The underside of a toy's controller is also the lid of its cell bay. It must open only with a tool, and the screw must stay with it.

Datum: centre of the underside, x rearward. The controller is 63.8 x 31.8 mm with 3 mm corners, and this layer is 3.2 mm high. It stands on studs, 4.85 x 1.7 mm on an 8 mm grid, up to eight by four. Pulling it off loads the door with about 65 N.

The housing's rear wall, x 30.7 to 31.9 and 25.8 wide, comes down to the underside. It has three slots, 5.2 x 1.4 mm, at y 0 and ±8, 2.6 mm up. Inside, the bay's side walls are 14.7 mm from the middle. At x -24 a brass M2 insert faces down, 6.2 mm up. The captive screw is M2 x 8 with a 4 x 1.6 mm head; its thread is 3.2 mm long at the tip, its neck 1.5 mm. 100,000 a year.

Since the controller stands on this piece, the door is a full brick plate in ABS, with walls and tubes below that grip the studs.

It hooks in at the back and is screwed in front. Three tabs, 5 mm wide and 1.2 thick, enter the rear wall's slots by 1.1 mm. If half of the 65 N hangs on them, each carries 11 N at most 1.2 mm from its root: 13 / 1.2 = 11 MPa. The rear wall takes the place of the plate's own edge, so ribs behind the tabs grip the last row of studs instead.

The screw's head hides in a tube, above the underside. A 4.4 mm turret rises to the insert, so tightening can't bend the door. Inside it a 1.7 mm lip surrounds the 1.5 mm neck and catches the 2 mm thread; the undone thread rests in the turret. The factory turns the screw through the lip once.

Two low ribs on top guide the door between the bay's walls, with 0.15 mm of play on each side.

The model, in CadQuery:

```python
"""Hub door."""

from math import radians, tan
import cadquery as cq

PITCH = 8
PLATE = 3.2
GAP = 0.2
WALL = 1.5
ROOF = 1.2
LEAD = 0.3
TUBE_D, TUBE_ROUND, TUBE_BORE = 6.5, 6.9, 4.84  # a tube across its flats and its round; its bore grips a stud all round, 0.01 tight
DRAFT = 0.55
CLEAR_D = 2.3
HUB_L = 63.8
HUB_W = 31.8
HUB_R = 3
HUB_WALL = 1.2
BAY_REAR = HUB_L / 2 - HUB_WALL
DOOR_SCREW_X = -24
DOOR_LIP_D = 1.7
DOOR_LIP = 0.8
TURRET_D = 4.4
INSERT_Z = 6.2
HEEL_W, DOOR_TABS, DOOR_TAB_W = HUB_W - 2 * HUB_R, (-PITCH, 0, PITCH), 5  # the door's tabs lie in slots of the rear wall, which open outward for the mould's slide


def span(studs):
    return studs * PITCH - GAP


def lean(height):
    return height * tan(radians(DRAFT))


def block(x0, x1, y0, y1, z0, z1):
    center = ((x0 + x1) / 2, (y0 + y1) / 2, (z0 + z1) / 2)
    return cq.Workplane("XY", origin=center).box(abs(x1 - x0), abs(y1 - y0), abs(z1 - z0))


def turned(*corners):
    """A solid of revolution about z through corners (radius, height)."""
    return cq.Workplane("XZ").polyline(corners).close().revolve(360, (0, 0, 0), (0, 1, 0))


def tube(height):
    """Its four flats grip the studs round it; between them it is stouter, so that it fills."""
    r, bore = TUBE_ROUND / 2, TUBE_BORE / 2
    flats = cq.Workplane("XY").rect(TUBE_D, TUBE_D).extrude(height).rotate((0, 0, 0), (0, 0, 1), 45)
    return turned((r, 0), (r, height), (bore - lean(height), height), (bore, 0)).intersect(flats)


def room(nx, ny, depth):
    """The hollow under a brick"""
    post = tube(depth).val()
    tubes = cq.Workplane("XY").rarray(PITCH, PITCH, nx - 1, ny - 1).eachpoint(lambda loc: post.moved(loc))
    return (
        cq.Workplane("XY")
        .box(span(nx) - 2 * WALL, span(ny) - 2 * WALL, depth, centered=(True, True, False))
        .cut(tubes.combine())
    )


edge, roof, last_tube = BAY_REAR - 0.1, PLATE - ROOF, 3 * PITCH
piece = (
    cq.Workplane("XY")
    .box(HUB_L, HUB_W, PLATE, centered=(True, True, False))
    .edges("|Z")
    .fillet(HUB_R)
    .cut(room(8, 4, roof))
)

for sign in (-1, 1):  # guides in the bay
    piece = piece.union(
        block(-16, 24, sign * (HUB_W / 2 - HUB_WALL - 0.15), sign * (HUB_W / 2 - HUB_WALL - 1.15), PLATE, PLATE + 1)
    )
for x, top in ((HUB_L / 2 - WALL, roof), (edge, PLATE)):  # room for the body's rear wall
    piece = piece.cut(block(x, HUB_L / 2, -HEEL_W / 2 - 0.1, HEEL_W / 2 + 0.1, 0, top))

# each tab has a lead-in
tip = HUB_L / 2 - 0.1
tab = (
    cq.Workplane("XZ")
    .polyline([(edge, roof), (tip, roof), (tip, PLATE - LEAD), (tip - 2 * LEAD, PLATE), (edge, PLATE)])
    .close()
    .extrude(DOOR_TAB_W / 2, both=True)
)
for y in DOOR_TABS:
    piece = piece.union(tab.translate((0, y, 0)))

# and behind it a rib that grips the last row of studs
rib_start = last_tube + TUBE_D / 2
studs = (
    cq.Workplane("XY", origin=(last_tube + PITCH / 2, 0, 0))
    .rarray(1, PITCH, 1, 4)
    .circle(TUBE_BORE / 2)
    .extrude(roof)
)
ribs = (
    cq.Workplane("XY")
    .pushPoints([((rib_start + edge) / 2, y) for y in DOOR_TABS])
    .rect(edge - rib_start, DOOR_TAB_W)
    .extrude(roof)
    .cut(studs)
)
piece = piece.union(ribs)

# the undone screw's thread lies in this turret, caught behind its lip
r = TURRET_D / 2
turret = turned((0, PLATE), (r, PLATE), (r - lean(INSERT_Z - PLATE), INSERT_Z), (0, INSERT_Z))
piece = (
    piece.union(turret.translate((DOOR_SCREW_X, 0, 0)))
    .faces(">Z")
    .workplane(origin=(DOOR_SCREW_X, 0, 0))
    .cboreHole(DOOR_LIP_D, CLEAR_D, INSERT_Z - roof - DOOR_LIP)
)

result = piece
```
